A tote robot turns its fork with a pinion that walks round a fixed gear of 125 teeth, module 2, 20 degrees, at a centre distance of 150 mm. Heights count from the plate under the gear: the gear's teeth reach from 0 to 24 mm, and a 16 mm gearbox shaft comes down from a shoulder at 43 to its tip at 4 mm, with a 5 x 5 x 25 key, sunk 3 mm, between 17 and 42. The pinion passes on 17 N m steadily and 52 N m at peak, has to keep play at the fork's tips small, and is needed 300 times a year.

A centre distance of 150 mm at module 2 means 150 teeth in all, so the pinion has 25. Its teeth are 22 mm wide and start 3 mm above the plate, which gives 21 mm of contact with the gear.

At peak the tooth force is 52 / 0.025 = 2.1 kN. That makes about 145 MPa at the tooth's root, which C45 takes without hardening. The teeth are thinned by only 0.1 mm to keep the play small.

The key sits high on the shaft, so a hub 18 mm long rises above the teeth to the shoulder and brings the height to 40 mm. It is 36 mm across, less than the 45 mm root circle, so the hob runs out freely over it. The bore is reamed to 16 mm and the keyway broached right through. An M4 set screw in the hub presses on the key and holds the pinion up.

The part in FreeCAD (millimetres):

```python
"""Slew pinion; z = 0 is its underside, 3 mm above the plate under the gear."""

import math
import FreeCAD as App
import Part
from FreeCAD import Vector

UP = Vector(0, 0, 1)


def polar(radius, angle):
    return Vector(radius * math.cos(math.radians(angle)), radius * math.sin(math.radians(angle)), 0)


MODULE = 2
PINION_TEETH = 25
BACKLASH = 0.1
PINION_W = 22
PINION_HUB = (36, 18)
PINION_BORE = 16
PINION_KEY = (5, 5, 25, 3)


def tap(point, way, thread, depth):
    """A thread right through, drawn at its major diameter."""
    return Part.makeCylinder(thread / 2, depth, point, way)


def gear(teeth):
    """Involute teeth at 20 degrees; one points along x."""
    pitch = MODULE * teeth / 2
    base, root, tip = pitch * math.cos(math.radians(20)), pitch - 1.25 * MODULE, pitch + MODULE

    def involute(r):
        a = math.acos(min(base / r, 1))
        return math.tan(a) - a

    def half(r):
        return math.degrees((math.pi * MODULE / 2 - BACKLASH) / (2 * pitch) + involute(pitch) - involute(r))

    start = max(base, root)
    flank = (start, (start + tip) / 2, tip)
    edges = []
    for k in range(teeth):
        at = 360 * k / teeth
        rising, falling = ([polar(r, at + s * half(r)) for r in flank] for s in (-1, 1))
        foot, next_foot = polar(root, at + half(root)), polar(root, at + 360 / teeth - half(root))
        if start > root:
            edges.append(Part.makeLine(polar(root, at - half(root)), rising[0]))
        edges += [
            Part.Arc(*rising).toShape(),
            Part.makeLine(rising[2], falling[2]),
            Part.Arc(*reversed(falling)).toShape(),
        ]
        if start > root:
            edges.append(Part.makeLine(falling[0], foot))
        edges.append(Part.makeLine(foot, next_foot))
    return Part.Face(Part.Wire(edges))


def make_slew_pinion():
    width, height, _, depth = PINION_KEY
    top, bore, hub = PINION_W + PINION_HUB[1], PINION_BORE / 2, PINION_HUB[0] / 2

    pinion = gear(PINION_TEETH).extrude(UP * PINION_W)
    pinion = pinion.multiFuse([
        Part.makeCylinder(hub, top - 0.5 - PINION_W, Vector(0, 0, PINION_W)),
        Part.makeCone(hub, hub - 0.5, 0.5, Vector(0, 0, top - 0.5)),
    ]).removeSplitter()

    pinion = pinion.cut(Part.makeCylinder(bore, top))
    pinion = pinion.cut(Part.makeCone(bore, bore + 0.5, 0.5, Vector(0, 0, top - 0.5)))
    pinion = pinion.cut(Part.makeBox(bore + height - depth + 0.3, width, top, Vector(0, -width / 2, 0)))
    pinion = pinion.cut(tap(Vector(hub + 1, 0, top - PINION_HUB[1] / 2), Vector(-1, 0, 0), 4, hub + 1 - bore))
    return pinion.removeSplitter()


result = make_slew_pinion()
Part.show(result)
```
